A small twin-rod air cylinder lifts a moulded frame with two suction cups, and this part carries the cups. From the middle of the cylinder's end block, which is 12 x 34 mm with M3 threads at (0, 12) and (0, -12), the cups' M6 stems stand at (15, 14) and (-13, -43), and two M3 screws at (7, 23.5) and (17, 23.5) hold a 50 g gripper below. The part slides through a window whose walls stand at x = -9 for y above -32, at y = 31 and at y = -56; below y = -32 the window is open to the left. The cylinder pushes with up to 40 N, and 80 a year are needed.

Everything lies in one plane, so a flat plate of 6061, 4 thick, laser cut and drilled, is enough.

Its outline follows the window. A strip 16 wide runs down from the cylinder, 2 clear of the left wall. It steps out to the left only below y = -36, where the window has opened, to reach the lower cup. At the top it widens to the right for the other cup and the gripper's screws. Corners have a 2 mm radius.

The worst case is the whole push on the lower cup. The plate bends at the end block's edge, 26 from that cup: 40 x 26 = 1,040 N mm on a section of 16 x 4, or 24 MPa. At 2 mm thick it would be four times that, and eight times as springy.

The stems pass through 6.6 holes and the M3 screws through 3.4, so nuts and screws clamp without tapping the plate.

CAD program (CadQuery, mm):

```python
"""Cup plate. The middle of the cylinder's end block is at x = 10, y = 0; z = 0 is the underside, and the block lies on top."""

import cadquery as cq

CLEAR = {2: 2.4, 2.5: 2.9, 3: 3.4, 4: 4.5, 5: 5.5, 6: 6.6, 8: 9, 12: 13.5}
ANGLE_T = 3
TWIN = (14, 36, 52)
TWIN_X = ANGLE_T + TWIN[0] / 2
CUP_PLATE = [(3, -36), (-11, -36), (-11, -51), (19, -51), (19, 3), (33, 3), (33, 28), (3, 28)]
CUP_PLATE_T = 4
CUP_PLATE_HOLES = 24
STEMS = [(25, 14), (-3, -43)]
GRIPPER_BRACKET_Y = 23.5
GRIPPER_BRACKET_X = (17, 27)


def span(width, middle=0):
    return middle - width / 2, middle + width / 2


plate = (
    cq.Workplane("XY")
    .polyline(CUP_PLATE)
    .close()
    .extrude(CUP_PLATE_T)
    .edges("|Z")
    .fillet(2)
)
plate = (
    plate.faces(">Z")
    .workplane(origin=(0, 0, 0))
    .pushPoints([(TWIN_X, y) for y in span(CUP_PLATE_HOLES)] + [(x, GRIPPER_BRACKET_Y) for x in GRIPPER_BRACKET_X])
    .hole(CLEAR[3])
    .pushPoints(STEMS)
    .hole(CLEAR[6])
)

result = plate
```
